A robot thumb's tip is curled by a pair of links, one on each side, and I need you to design the link. Its two ends sit on hardened 2 mm pins, 14 mm long, whose axes are parallel and 52.0 mm apart. Each pin runs right through from one link to the other. In between, the pins turn freely in a bracket 7 mm wide and in a tip lug 11.4 mm wide, and nothing else keeps them from sliding out.

Measured from the thumb's middle plane, the links must lie outside the lug and inside a cover at 8 mm. In a hard pinch the pair pushes with 141 N, shared equally. It's a dry indoor product. 6,000 links a year.

This link pushes, so buckling decides its section. Each carries 71 N over 52 mm. A strip 3.6 mm wide and 1 mm thick buckles sideways at π² × 190,000 × 0.3 / 52² = 208 N, even if its ends are taken as free to tilt. That is nearly three times the load. Thicker strip would use up side room without need.

Hard 301 strip keeps the eyes from stretching: 71 / (2 × 1) = 36 MPa. It also needs no plating.

Both holes are reamed to 1.98 mm, so the links press onto the pins and keep them in place; the pins then turn in bracket and lug. No clips or heads are needed, which would stick out toward the cover.

With nothing in its way the link is straight, with eyes of 1.8 mm radius and parallel sides. It is blanked, then both eyes are drilled and reamed in one jig, so that the pair match in length.

The model, in OpenSCAD:

```openscad
// Thumb link, drawn flat: its thickness runs along z from 0, which is a face of the link and not the thumb's middle plane.
// The origin lies on the axis about which the thumb bends in its bracket, so both eyes stand away from it.

$fn = 96;
eps = 0.01;

THUMB_OPEN = 57;
PIN_TIGHT = 1.98;
LINK_EYE = 1.8;
BEND_AXIS = [22, -5];
THUMB_ANCHOR = [15.5, 1.2];
THUMB_HINGE = [-3, -50.6];
THUMB_CRANK = [-3.8, 3.05];
THUMB_LINK_T = 1;

// The point turned anticlockwise about the origin.
function turned(point, angle) = [
    point.x * cos(angle) - point.y * sin(angle),
    point.x * sin(angle) + point.y * cos(angle)
];

// The bracket's link pin, seen from the thumb's body.
function thumb_anchor(bend) = -turned(THUMB_ANCHOR - BEND_AXIS, THUMB_OPEN - bend);

THUMB_LINK_END = THUMB_HINGE + THUMB_CRANK;

module thumb_link_outline() {
    hull()
        for (eye = [thumb_anchor(0), THUMB_LINK_END])
            translate(eye) circle(r = LINK_EYE);
}

module thumb_link() {
    difference() {
        linear_extrude(height = THUMB_LINK_T) thumb_link_outline();
        for (eye = [thumb_anchor(0), THUMB_LINK_END])
            translate([eye.x, eye.y, -eps])
                cylinder(d = PIN_TIGHT, h = THUMB_LINK_T + 2 * eps);
    }
}

thumb_link();
```
